- Carries the pivot pin of a glass door on an incubator's front panel: one below the door and one, turned upside down, above.
- The same piece must serve both places, and doors hung on either side. 6,000 a year.
- Datum: midway between two M5 screws in the panel, 38 mm apart on a level line.
- Pin axis: upright, 34 mm to one side, 11.5 mm in front of the panel. The pin's seat is 13 mm above the screws.
- Pin: 5.9 mm across, 13 high, with a 4.9 mm spigot 3 mm long, welded from behind.
- The door frame passes 2 mm above the seat.
- Load on the pin: 147 N down and 102 N sideways, 6.5 mm above the seat.
- The closed outer door leaves 32 mm in front of the panel. Damp air, ethanol.

An upside-down bracket puts its pin on the opposite side of the screws. So I make the piece symmetrical, with a pin hole at each end, and one part serves all four positions.

It is an angle in 3 mm stainless 304, which matches the spigot's length, stands damp and ethanol, and welds to the pin. The blank is laser-cut and bent once, and the 5 mm pin holes are drilled.

The level leg is 19 mm deep and cut away in the middle, which leaves two ears 18 mm wide. At the foot of an ear, 6.5 mm below the seat, 147 N x 10 mm and 102 N x 13 mm add at most to 2.8 N m. On 18 x 3 mm that is about 104 MPa, half the yield of 304.

The upright leg is 23 mm high. It has 5.5 mm holes, so the M5 screws leave a little room to line up the two pivots.

CAD program (OpenSCAD, mm):

```openscad
// Pivot bracket. Has a pin hole at each end, so that it serves above and below.
// Drawn as the lower one: the panel's face is y = 0, and z = 0 is the pin's seat, 13 mm above the datum between the screws.

$fn = 96;

HEAVY = 3;
PIVOT_X = -271;
PIVOT_Y = -11.5;
BRACKET_X = -237;
BRACKET_PITCH = 38;
BRACKET_DROP = 13;
pin = BRACKET_X - PIVOT_X;
BRACKET_PINS = [for (s = [-1, 1]) [s * pin, PIVOT_Y]];
eps = 1;

module holes(diameter, spots, reach = 5) {
    for (p = spots)
        translate(p) cylinder(d = diameter, h = 2 * reach, center = true);
}

// Rectangle below and left of the bend, its corner an arc of radius r about the bend's centre.
module bend_side(bend, r, width, drop) {
    polygon(concat(
        [[-width, -drop], [r - bend, -drop]],
        [for (a = [0 : 360 / $fn : 90]) [r * cos(a) - bend, r * sin(a) - bend]],
        [[-width, r - bend]]
    ));
}

// Bent sheet, centred on x = 0, with its outside on y = 0 and z = 0.
module folded(width, drop, wall, length) {
    bend = 2 * wall;
    rotate([90, 0, 90])
        linear_extrude(length, center = true)
            difference() {
                bend_side(bend, bend, width, drop);
                bend_side(bend, bend - wall, width + eps, drop + eps);
            }
}

difference() {
    folded(19, 23, HEAVY, 2 * pin + 18);
    translate([9 - pin, -20, -6.5]) cube([2 * (pin - 9), 21, 7.5]);
    holes(5, BRACKET_PINS);
    rotate([90, 0, 0])
        holes(5.5, [[-BRACKET_PITCH / 2, -BRACKET_DROP], [BRACKET_PITCH / 2, -BRACKET_DROP]]);
}
```
